Floor plate of a restaurant delivery robot; it carries battery, drive units and shell. Datum: robot centre on the axle line, x left, y rearward, plate top 30 mm above the floor.
- Caster posts, M6: ±104/-204, ±78/-128, ±93/118, ±93/204, ±150/106.
- Spring posts, M6: ±166/36. Pivot supports, M6: ±151/-100, ±181/-100.
- Shell: M5 on radius 246 at 27, 64, 116, 153, 207, 243, 297, 333°.
- Track sensors underneath, 12 high, M4 at ±50/±148, 10 to 40 above magnetic tape; their leads come up through the plate.
- Card reader, coil 40 x 30 at 0/-92, M4 at ±29/-92; keep metal away.
- Battery, 12.2 kg at 0/147: M6 ±46/45, M5 ±40/252. Feet: M5 ±64/242.
- Casters swing within 96 diameter at ±145/±165 and ±49/-214.
- Drive units dip through on either side at x 83 to 137, y ±42, and at x 137 to 141 and 191 to 254, y ±60; wheels come out downward.
- Radius 260 at most; 270 in the 178 wide doorway behind.
- 150 a year.

The tape decides the material: steel would disturb its field, so the plate is aluminium 5052. At 6 mm it gives an M6 thread one diameter of length and leaves the sensors 12 mm above the floor. Everything is a flat outline with holes, so it is laser cut and tapped, with no tooling.

The disc has a radius of 254, with a tail 172 wide that reaches 267 in the doorway. Each drive unit gets a window that is open to the rim, so a wheel can drop out. Inside that window a tongue 32 wide reaches in to hold the spring post. The casters get round wells of 96; the two in front merge into one opening.

The reader sits over a window of 84 x 66, which keeps the plate's edge at least 18 from its coil. Only two narrow fingers reach in to take its screws. Two 20 mm holes pass the sensor leads.

The part in CadQuery (millimetres):

```python
"""Base plate. z = 0 is its underside, 24 above the floor."""

import math
import cadquery as cq

CLEAR = {3: 3.4, 4: 4.5, 5: 5.5, 6: 6.6, 8: 9}  # clearance holes
SIDES = (1, -1)  # left, right
BAND_SCREW_R = 246
WHEEL_GAP_W = 126
GEAR_L = 49
CHEEK_T, INNER_X, OUTER_X = 4, 137, 191  # the drive unit's two side plates: their thickness, and the x at which each begins
ROCKER_X = (INNER_X + OUTER_X + CHEEK_T) / 2
PIVOT_Y = -100
SUPPORT_SCREW_X = 15
SPRING_Y = 36
PLATE_T = 6
PLATE_R = 254
TAIL_R = 267
TAIL_W = 172
CASTER_X, CASTER_Y = 145, 165  # four unsprung swivel casters, as far out as the shell allows, hold the body level, as the drive wheels are sprung
NOSE_CASTER_X, NOSE_CASTER_Y = 49, -214  # two more stand astride the tape, in front
GLIDE_X = 64
GLIDE_Y = 242
CASTER_WELL_D = 96
KEEPER_X = 46
KEEPER_Y = 45
LOCK_X = 40
LOCK_Y = 252
TRACK_SENSOR_Y = 148
SENSOR_SCREW_X = 50
FLOOR_GROMMET_AT = (-100, 84)
FLOOR_GROMMET_D = 20
READER_AT, READER_SCREW_X, READER_WINDOW, READER_FINGER = (0, -92), 29, (84, 66), 12  # the window keeps the plate 18 off the reader's coil


def sin(angle):
    return math.sin(math.radians(angle))


def cos(angle):
    return math.cos(math.radians(angle))


def corners(x, y, centre=(0, 0)):
    return [(centre[0] + i * x, centre[1] + j * y) for j in (-1, 1) for i in (1, -1)]


FRONT_WELLS = [(side * x, y) for x, y in ((CASTER_X, -CASTER_Y), (NOSE_CASTER_X, NOSE_CASTER_Y)) for side in SIDES]
CASTER_WELLS = [*FRONT_WELLS, *((side * CASTER_X, CASTER_Y) for side in SIDES)]
FRONT_POSTS, REAR_POSTS = [(side * x, y) for side in SIDES for x, y in ((104, -204), (78, -128))], [(93, 118), (93, 204), (150, 106)]  # they carry the casters' mounts above the plate
CASTER_POSTS = [*FRONT_POSTS, *((side * x, y) for side in SIDES for x, y in REAR_POSTS)]
GLIDES, KEEPERS, LOCKS = ([(side * x, y) for side in SIDES] for x, y in ((GLIDE_X, GLIDE_Y), (KEEPER_X, KEEPER_Y), (LOCK_X, LOCK_Y)))
TRACK_SCREWS = corners(SENSOR_SCREW_X, TRACK_SENSOR_Y)
FLOOR_GROMMETS = [(end * FLOOR_GROMMET_AT[0], end * FLOOR_GROMMET_AT[1]) for end in (-1, 1)]
BAND_ANGLES = (27, 64, 116, 153, 207, 243, 297, 333)  # the shell's screws, between wheels, casters and doorway
SUPPORT_POINTS = [(side * ROCKER_X + x, PIVOT_Y) for side in SIDES for x in (SUPPORT_SCREW_X, -SUPPORT_SCREW_X)]
GUIDES = [(side * ROCKER_X, SPRING_Y) for side in SIDES]

tongue, rim, gap, gearhead, motor = 16, PLATE_R + 10, WHEEL_GAP_W / 2, INNER_X - 11, INNER_X - GEAR_L - 6
window = [(motor, -48), (gearhead, -48), (gearhead, -gap), (rim, -gap), (rim, gap), (ROCKER_X + tongue, gap), (ROCKER_X + tongue, SPRING_Y - 14),
          (ROCKER_X - tongue, SPRING_Y - 14), (ROCKER_X - tongue, 60), (gearhead, 60), (gearhead, 48), (motor, 48)]
reader_screws = [(READER_AT[0] + side * READER_SCREW_X, READER_AT[1]) for side in SIDES]
reader_fingers = [(x + side * READER_FINGER, y) for side, (x, y) in zip(SIDES, reader_screws)]
band_screws = [(BAND_SCREW_R * cos(angle), BAND_SCREW_R * sin(angle)) for angle in BAND_ANGLES]

tail = (
    cq.Workplane("XY")
    .circle(TAIL_R)
    .extrude(PLATE_T)
    .intersect(cq.Workplane("XY").box(TAIL_W, TAIL_R + 10, PLATE_T, centered=(True, False, False)))
)
wheel_window = cq.Workplane("XY").polyline(window).close().extrude(PLATE_T).edges("|Z").fillet(4)
reader_window = cq.Workplane("XY").moveTo(*READER_AT).rect(*READER_WINDOW).extrude(PLATE_T).edges("|Z").fillet(16)

result = (
    cq.Workplane("XY")
    .circle(PLATE_R)
    .extrude(PLATE_T)
    .union(tail)
    # open to the rim, for the wheel to come off
    .cut(wheel_window)
    .cut(wheel_window.mirror("YZ"))
    .pushPoints(CASTER_WELLS)
    .circle(CASTER_WELL_D / 2)
    .cutBlind(PLATE_T)
    .pushPoints([(0, NOSE_CASTER_Y)])
    .rect(2 * NOSE_CASTER_X, CASTER_WELL_D)
    .cutBlind(PLATE_T)
    .cut(reader_window)
    # two fingers carry the reader
    .pushPoints(reader_fingers)
    .slot2D(3 * READER_FINGER, READER_FINGER)
    .extrude(PLATE_T)
    .pushPoints(CASTER_POSTS + GUIDES + SUPPORT_POINTS)
    .circle(CLEAR[6] / 2)
    .cutBlind(PLATE_T)
    .pushPoints(band_screws)
    .circle(CLEAR[5] / 2)
    .cutBlind(PLATE_T)
    .pushPoints(FLOOR_GROMMETS)
    .circle(FLOOR_GROMMET_D / 2)
    .cutBlind(PLATE_T)
    .pushPoints(TRACK_SCREWS + reader_screws)
    .circle(4 / 2)
    .cutBlind(PLATE_T)
    .pushPoints(GLIDES + LOCKS)
    .circle(5 / 2)
    .cutBlind(PLATE_T)
    .pushPoints(KEEPERS)
    .circle(6 / 2)
    .cutBlind(PLATE_T)
)
```
